On the front of a gun cabinet, this part covers the end of the handle's spindle and gives the handle its look. Heights are from its own foot, outward along the spindle's axis.
- A cast cover plate with a round end, 96 mm across, lies 1 mm behind the foot. The hub turns 60° above it and must not rub.
- The spindle's head is 19.9 mm in diameter and ends at 41.5 mm.
- A 16 mm round lever screws into the spindle from one side. Its axis crosses the spindle's at 31 mm and leans 7° away from the door.
- The lever drives the spindle directly. The hub only has to turn along with it, without rattling.
- Finish to match the satin metal of cover plate and lever.
- Indoor use, handled daily; 2,000 a year.

Since the lever turns the spindle itself, the hub carries almost no load, and I can shape it for looks and casting. Zinc die casting gives the flared form in one shot, and it takes copper and satin nickel well.

The foot is 74 mm across, so the cover plate's round end shows all round it. The form sweeps in to 45 mm at a height of 6.5 mm and tapers to 39 mm at the top, 46 mm up. A solid casting would sink and hold pores, so it is hollow: an outer wall of about 3 mm and, inside, a 26.5 mm boss for the spindle.

The boss is cored, then bored to 20 mm, 42 mm deep. A 16.25 mm hole for the lever is drilled through one side at the 7° lean. The lever passes through wall and boss and so keys the hub; retaining compound in the bore stops any rattle.

The part in CadQuery (millimetres):

```python
"""Hub."""

import math

import cadquery as cq

HUB_FOOT_D = 74
HUB_RIM = 2
HUB_FLARE = 6.5
HUB_ROOT_D = 45
HUB_TOP_D = 39
HUB_H = 46
LEVER_D = 16
LEVER_AT = 31
LEVER_TILT = 7
HUB_WALL = 3
HUB_BOSS_D = 26.5
HUB_BORE_D = 20
HUB_BORE_L = 42
LEVER_HOLE = LEVER_D + 0.25
TILT = math.radians(LEVER_TILT)
LEVER_PLACE = cq.Plane(
    origin=(0, 0, LEVER_AT), xDir=(1, 0, 0), normal=(0, -math.cos(TILT), math.sin(TILT))
)  # on the hub


def turned(points):
    return cq.Workplane("XZ").polyline(points).close().revolve(360, (0, 0, 0), (0, 1, 0))


def ring_at(z):
    return cq.selectors.NearestToPointSelector((0, 0, z))


def hub_casting():
    foot, root, top, boss, ceiling = HUB_FOOT_D / 2, HUB_ROOT_D / 2, HUB_TOP_D / 2, HUB_BOSS_D / 2, HUB_H - HUB_WALL
    body = (
        turned([(0, 0), (foot, 0), (foot - 0.2, HUB_RIM), (root, HUB_FLARE), (top, HUB_H), (0, HUB_H)])
        .faces(">Z").edges().fillet(2.5)
        .edges(ring_at(HUB_FLARE)).fillet(4)
        .edges(ring_at(HUB_RIM)).fillet(0.8)
    )
    core = (
        turned([(0, 0), (HUB_BORE_D / 2 - 0.3, 0), (HUB_BORE_D / 2 - 0.8, ceiling), (0, ceiling)])
        .faces(">Z").edges().fillet(1)
    )
    cavity = (
        turned([(boss - 0.9, 0), (boss, ceiling), (top - HUB_WALL, ceiling), (root - HUB_WALL, HUB_FLARE - 2),
                (foot - HUB_WALL, 0)])
        .faces(">Z").edges("%CIRCLE").fillet(1)
        .edges(ring_at(HUB_FLARE - 2)).fillet(6)
    )
    return body.cut(core).cut(cavity)


bore = cq.Workplane("XY").circle(HUB_BORE_D / 2).extrude(HUB_BORE_L)
lever_hole = cq.Workplane(LEVER_PLACE).circle(LEVER_HOLE / 2).extrude(HUB_TOP_D)

result = hub_casting().cut(bore).cut(lever_hole)
```
